Dust and water jets must stay out of the connector boxes on a robot's base, and this seal goes under each lid. It lies in a milled rebate, 458 by 128 mm outside with 11 mm corners and 2 mm deep; the box's opening inside it is 446 by 116 mm. The lid is 4 mm aluminium, comes down flat on the metal round the rebate, and is held by three M5 screws along each long side, 195 mm apart and outside the rebate. It is opened now and then for service. The boxes sit on the base's upright rear face, so each lid faces sideways, with its long sides level. We need 800 seals a year, for 10 to 55 °C.

With screws 195 mm apart and none on the short sides, a thin lid would bow over a hard seal. Closed-cell foam is soft enough to follow it, and its closed cells don't soak up water. It is 3 mm thick, so the lid squeezes it by a third before it meets metal; the rebate sets the squeeze, not the fitter.

The land is 6 mm wide. The seal is 5 mm wide and lies 0.3 mm inside the rebate's wall, so it drops in without stretching and still keeps 0.7 mm off the opening. But nothing holds plain foam there: in an upright box its soft upper run, 447 mm long between the ends, sags past that 0.7 mm and hangs into the opening before the lid is on, and a lid closed on it would leak. So the foam has a self-adhesive back, with an acrylic glue that bears damp and 55 °C, and the seal is stuck to the rebate's floor, which is first wiped free of oil. It stays there when the lid comes off for service. The screws are outside it, so it needs no holes. A steel-rule die cuts it cheaply and repeatably.

CAD program (CadQuery, mm):

```python
"""Box gasket."""

import cadquery as cq

REBATE = (458, 128, 2)
GASKET_W = 5
GASKET_T = 3  # the foam; its underside is self-adhesive, and sticks to the rebate's floor


def oblong(w, h, r):
    return cq.Workplane("XY").rect(w, h).extrude(GASKET_T).edges("|Z").fillet(r)


def inset(size, by):
    """The width, height and corner radius with every side moved inward."""
    w, h, r = size
    return (w - 2 * by, h - 2 * by, r - by)


GASKET_PLAN = inset((*REBATE[:2], 11), 0.3)
GASKET_WINDOW = inset(GASKET_PLAN, GASKET_W)

gasket = oblong(*GASKET_PLAN).cut(oblong(*GASKET_WINDOW))

result = gasket
```
